At each arm's end of a small quadcopter, 200,000 a year, one piece holds a geared rotor drive that gives 0.3 N of lift and 3.3 mN·m. From the propeller shaft's axis (x outward along the arm, z up from the craft's axle line, in mm), the 1.5 shaft runs in two bushes, 4 across and 2 long, with outer faces at z −15.1 and 9.5; below them turn a 16 gear down to z −17.6 and the shaft's head down to −19.4. The motor, 7 × 16.5, stands at x −9.6 on z −14.3 with a 4.4 pinion below; a 2.5 square tube arm ends at x −17.5, centred at z −3.6, and takes the motor's two 0.6 wires from above; and a clip-on hood has 2.3 eyes at z −2.6 in legs 4.4 either side of the motor's axis.

Gear centres, bushes and arm all have to agree, so I put every seat in one nylon moulding, parted through the two shafts, with three slides.

A slim tower holds the bushes in 3.98 mm seats, 22.6 mm apart between centres, which keeps the shaft upright. The motor drops into a tube from above: a short 6.95 mm land centres it, and four thin ribs grip it higher up. Oval windows vent the can, and two pegs take the hood's eyes.

A pear-shaped guard runs round both gears with 0.4 mm of room at the large one. Under it a half skirt reaches z −25.4, 6 mm below the shaft's head, so the pod never stands on turning parts. The skirt's two windows run up into the guard to z −15.6, just above the large gear, and leave its teeth bare over some 50° each; fingers must keep off there while it turns.

The arm is pressed 8 mm into a 2.45 mm square seat. A boss above takes a small set screw that bears on the tube. A well at the arm's end leads the wires in, and a plastic lip covers the tube's cut edge.

The part in build123d (millimetres):

```python
"""Pod."""

import math
from build123d import *

PRESS = 0.05
KNURL_PRESS = 0.02
LEAD_IN = 0.3
DRAFT = 1
ARM_W = 2.5
ARM_WALL = 0.3
ARM_Z = -3.6
ARM_SEAT = 17.5
WIRE_LIP = 0.6
WIRE_GATE = ARM_W - 2 * ARM_WALL - 0.2
ARM_SCREW = 22.6
ARM_SCREW_L = 3
ARM_SCREW_BITE = 0.04
ARM_SCREW_GAP = 0.5
ARM_PILOT_D = 0.95
ARM_BOSS_D = 2.6
ARM_SCREW_Z = ARM_Z + ARM_W / 2 + ARM_SCREW_L - ARM_SCREW_BITE
ARM_BOSS_Z = ARM_SCREW_Z - ARM_SCREW_GAP
MODULE = 0.3
PINION_TEETH = 12
GEAR_TEETH = 52
CENTRES = MODULE * (PINION_TEETH + GEAR_TEETH) / 2
BUSH_D = 4
BUSH_L = 2
MOTOR_D = 7
MOTOR_Z = -14.3
POD_WALL = 0.8
TOWER_D = 4.6
TOWER_BORE = 2.6
TOWER_Z = (-15.1, 9.5)
TOWER_HEAD_D = 6
TOWER_HEAD_H = 2.8
TUBE_D = MOTOR_D + 2 * POD_WALL
TUBE_TOP = 0.3
TUBE_HOLE_D = 5
MOTOR_RIB_W = 0.7
MOTOR_RIB_CRUSH = 0.048
VENT = (2.4, 7)
VENT_X = -CENTRES - 0.4
VENT_Z = -9.2
CHEEK = (4.6, 9.1)
GUARD_WALL = 1.15
GUARD_R = 9.55
GUARD_END_R = 5
GUARD_Z = (-17.2, -14.6)
FOOT_R = 9.85
FOOT_Z = -25.4
FOOT_BLEND = 3
FOOT_WINDOW_Z = (-23.3, -15.6)
FOOT_WINDOW_X = 3.6
FOOT_POST_W = 4.8
STRUT_T = 1.2
GUSSET_TOP = -4
SLEEVE_W = 4.1
SLEEVE_END = 25.5
SLEEVE_RIB = (0.8, 0.35)
WELL_W = 1.8
WELL_L = 3.4
PEG_D = 1.8
PEG_H = 0.7
PEG_Z = -2.6
EYE_D = 4
LEG_Y = TUBE_D / 2 + 0.1
MIN = (Align.CENTER, Align.CENTER, Align.MIN)


def polar(radius, degrees):
    return radius * math.cos(math.radians(degrees)), radius * math.sin(math.radians(degrees))


def guard_outline(inset, z):
    """The pear that runs round gear and pinion."""
    big, small = GUARD_R - inset, GUARD_END_R - inset
    angle = math.degrees(math.acos((small - big) / CENTRES))
    (a, b), (c, d) = polar(big, angle), polar(small, angle)
    with BuildSketch(Plane.XY.offset(z), mode=Mode.PRIVATE) as pear:
        with BuildLine():
            ThreePointArc((a, -b), (big, 0), (a, b))
            Line((a, b), (c - CENTRES, d))
            ThreePointArc((c - CENTRES, d), (-small - CENTRES, 0), (c - CENTRES, -d))
            Line((c - CENTRES, -d), (a, -b))
        make_face()
    return pear.sketch


def pod_foot():
    """The guard ring, and the half skirt with two windows that the pod stands on."""
    low, high = GUARD_Z
    ring, room = guard_outline(0, low), guard_outline(GUARD_WALL, low)
    with BuildPart(mode=Mode.PRIVATE) as foot:
        with Locations((0, 0, FOOT_Z)):
            Cone(FOOT_R, GUARD_R, low - FOOT_Z, align=MIN)
            Cone(FOOT_R - GUARD_WALL, GUARD_R - GUARD_WALL, low - FOOT_Z, align=MIN, mode=Mode.SUBTRACT)
        with BuildSketch(Plane.XZ) as side:
            Polygon((0.8, FOOT_Z), (FOOT_R + 1, FOOT_Z), (FOOT_R + 1, low), (-FOOT_BLEND - 1, low), (-FOOT_BLEND - 1, low - 0.01), (0.2, low - 1.2), align=None)
            fillet(side.vertices().sort_by_distance((0.8, FOOT_Z))[0], 1.5)
            fillet(side.vertices().sort_by_distance((0.2, low - 1.2))[0], FOOT_BLEND)
        extrude(amount=FOOT_R + 1, both=True, mode=Mode.INTERSECT)
        extrude(ring, high - low)
        extrude(room, high - low, mode=Mode.SUBTRACT)
        for hand in (1, -1):
            add(foot_window(hand), mode=Mode.SUBTRACT)
    return foot.part


def foot_window(hand):
    low, high = FOOT_WINDOW_Z
    with BuildPart(mode=Mode.PRIVATE) as window:
        with BuildSketch(Plane.XZ) as seen_across:
            with Locations((FOOT_WINDOW_X, low)):
                Rectangle(FOOT_R, high - low, align=Align.MIN)
            fillet(seen_across.vertices().group_by(Axis.X)[0].sort_by(Axis.Y)[0], 1.6)
        extrude(amount=FOOT_R + 1, both=True)
        with BuildSketch(Plane.YZ) as seen_along:
            with Locations((hand * (FOOT_POST_W + FOOT_R) / 2, low)):
                Rectangle(FOOT_R, high - low + 1, align=(Align.CENTER, Align.MIN))
            fillet(seen_along.vertices().group_by(Axis.Y)[0].sort_by_distance((0, low))[0], 1.6)
        extrude(amount=2 * FOOT_R, mode=Mode.INTERSECT)
    return window.part


def gusset_section(y, top, thick):
    return Face(Wire.make_polygon([(-thick / 2, y, TOWER_Z[0]), (thick / 2, y, TOWER_Z[0]), (thick / 2, y, top), (-thick / 2, y, top)]))


def pod_rooms():
    """The pod's seats and passages, by the side from which each opens."""
    (base, top), seat, bore = TOWER_Z, (BUSH_D - KNURL_PRESS) / 2, (MOTOR_D - PRESS) / 2
    motor_axis, waist = Axis((-CENTRES, 0, 0), (0, 0, 1)), TOWER_BORE / 2
    with BuildPart(mode=Mode.PRIVATE) as above:
        with BuildSketch(Plane.XZ):
            Polygon((0, 0), (waist - 0.2, 0), (waist, top - BUSH_L), (seat, top - BUSH_L), (seat, top - LEAD_IN), (seat + 0.2, top), (0, top), align=None)
        revolve(axis=Axis.Z)
        with BuildSketch(Plane.XZ):
            with Locations((-CENTRES, 0)):
                Polygon((0, MOTOR_Z), (bore, MOTOR_Z), (bore, MOTOR_Z + 2.8), (bore + 0.1, MOTOR_Z + 3.1), (bore + 0.21, TUBE_TOP - LEAD_IN), (bore + 0.3, TUBE_TOP), (0, TUBE_TOP), align=None)
        revolve(axis=motor_axis)
        # A short land centres the motor; above it the tube stands clear, and four straight ribs grip
        with Locations((-CENTRES, 0, MOTOR_Z)):
            with PolarLocations(MOTOR_D / 2 - MOTOR_RIB_CRUSH + 0.2, 4, start_angle=45):
                Box(0.4, MOTOR_RIB_W, TUBE_TOP - MOTOR_Z - 1, align=MIN, mode=Mode.SUBTRACT)
        # The well that takes the wires down to the arm
        with BuildSketch(Plane.XY.offset(ARM_Z - ARM_W / 2 + ARM_WALL)):
            with Locations((WIRE_LIP - ARM_SEAT, 0)):
                Rectangle(WELL_L - WIRE_LIP, WELL_W, align=(Align.MIN, Align.CENTER))
        extrude(amount=top - ARM_Z + ARM_W, taper=-DRAFT)
        with Locations((-ARM_SCREW, 0, ARM_Z + ARM_W / 2 - PRESS)):
            Cylinder(ARM_PILOT_D / 2, ARM_BOSS_Z - ARM_Z - ARM_W / 2 + PRESS, align=MIN)
    with BuildPart(mode=Mode.PRIVATE) as below:
        with BuildSketch(Plane.XZ):
            Polygon((0, base), (seat + 0.2, base), (seat, base + LEAD_IN), (seat, base + BUSH_L), (waist, base + BUSH_L), (waist - 0.2, 0), (0, 0), align=None)
        revolve(axis=Axis.Z)
        with Locations((-CENTRES, 0, base)):
            Cylinder(TUBE_HOLE_D / 2, MOTOR_Z - base, align=MIN)
    return {"above": above.part, "below": below.part, "inboard": arm_bore(Plane((-SLEEVE_END, 0, ARM_Z), x_dir=(0, 1, 0), z_dir=(1, 0, 0)), SLEEVE_END - ARM_SEAT)}


def arm_bore(mouth, depth):
    """A press seat for the arm, from its mouth along the plane's normal, and the gate for the wires at its end."""
    rows = ((-0.2, ARM_W + 0.4), (0.4, ARM_W - PRESS), (depth, ARM_W - PRESS))
    with BuildPart(mode=Mode.PRIVATE) as bore:
        for along, width in rows:
            with BuildSketch(mouth.offset(along)):
                Rectangle(width, width)
        loft(ruled=True)
        with BuildSketch(mouth.offset(depth)):
            RectangleRounded(WIRE_GATE, WIRE_GATE, 0.3)
        extrude(amount=WIRE_LIP + 0.1)
    return bore.part


(base, top), deck, motor = TOWER_Z, GUARD_Z[1], -CENTRES
head, shank, roof = TOWER_HEAD_D / 2, TOWER_D / 2, ARM_Z + SLEEVE_W / 2
foot = pod_foot()
gussets = [[gusset_section(hand * y, z, t) for y, z, t in ((shank - 0.5, GUSSET_TOP + 2, 1.05), (4.6, -9.6, 0.95), (GUARD_R - 0.35, deck, 0.8))] for hand in (1, -1)]
with BuildPart() as pod:
    add(foot)
    # Tower for the propeller shaft
    with BuildSketch(Plane.XZ):
        Polygon((0, base), (head, base), (head, base + 2.6), (shank, base + 5.5), (shank, top - TOWER_HEAD_H - 0.3), (head, top - TOWER_HEAD_H), (head, top), (0, top), align=None)
    revolve(axis=Axis.Z)
    # Motor tube, and the web between the two
    with Locations((motor, 0, base)):
        Cylinder(TUBE_D / 2, TUBE_TOP - base, align=MIN)
    with Locations((motor / 2, 0, base)):
        Box(CENTRES - shank, STRUT_T, GUSSET_TOP - base, align=MIN)
    # Flat cheeks round the motor's vents
    with Locations((VENT_X, 0, base)):
        Box(*CHEEK, PEG_Z - EYE_D / 2 - 0.2 - base, align=MIN)
    # Windowed strut and two gussets down to the guard
    with BuildSketch(Plane.XZ):
        Polygon((1, base), (GUARD_R - 0.2, base), (GUARD_R - 0.2, deck), (head - 0.2, top - TOWER_HEAD_H), (1, top - TOWER_HEAD_H), align=None)
        Polygon((3.6, -11.4), (6.8, -12.6), (4.3, -3.8), (3.6, -3.8), align=None, mode=Mode.SUBTRACT)
    extrude(amount=STRUT_T / 2, both=True)
    for sections in gussets:
        loft(sections, ruled=True)
    # Sleeve for the arm, with its ribs, knee and screw boss
    with Locations((-SLEEVE_END, 0, ARM_Z)):
        Box(SLEEVE_END + motor - 2, SLEEVE_W, SLEEVE_W, align=(Align.MIN, Align.CENTER, Align.CENTER))
    with BuildSketch(Plane.XZ):
        with Locations((-SLEEVE_END, ARM_Z)):
            for inset, mode in ((0, Mode.ADD), (SLEEVE_RIB[0], Mode.SUBTRACT)):
                with Locations((inset, 0)):
                    Rectangle(SLEEVE_END + motor - 2 - inset, SLEEVE_W - 2 * inset, align=(Align.MIN, Align.CENTER), mode=mode)
        with Locations((-ARM_SEAT, ARM_Z)):
            Rectangle(SLEEVE_RIB[0], SLEEVE_W)
    extrude(amount=SLEEVE_W / 2 + SLEEVE_RIB[1], both=True)
    with BuildSketch(Plane.XZ):
        Polygon((-ARM_SCREW, roof - SLEEVE_W + 0.1), (motor - 5.2, -8), (motor - 4.6, deck), (motor - 4.6, base), (motor - 3, base), (motor - 3, roof - SLEEVE_W + 0.1), align=None)
    extrude(amount=STRUT_T / 2, both=True)
    with Locations((-ARM_SCREW, 0, ARM_Z)):
        Cylinder(ARM_BOSS_D / 2, ARM_BOSS_Z - ARM_Z, align=MIN)
    # Pegs for the cap's eyes
    with Locations(*[Location((motor, 0, PEG_Z), (90 * hand, 0, 0)) for hand in (1, -1)]):
        Cylinder(PEG_D / 2, LEG_Y + PEG_H, align=MIN)
    with BuildSketch(Plane.YZ.offset(motor)):
        for hand in (1, -1):
            Polygon((hand * (LEG_Y + 0.1), PEG_Z + PEG_D / 2), (hand * (LEG_Y + PEG_H), PEG_Z), (hand * (LEG_Y + PEG_H), PEG_Z + PEG_D / 2), align=None)
    extrude(amount=PEG_D, both=True, mode=Mode.SUBTRACT)
    for room in pod_rooms().values():
        add(room, mode=Mode.SUBTRACT)
    with BuildSketch(Plane.XZ):
        with Locations((VENT_X, VENT_Z)):
            SlotOverall(VENT[1], VENT[0], rotation=90)
    extrude(amount=TUBE_D, both=True, mode=Mode.SUBTRACT)

result = pod.part
```
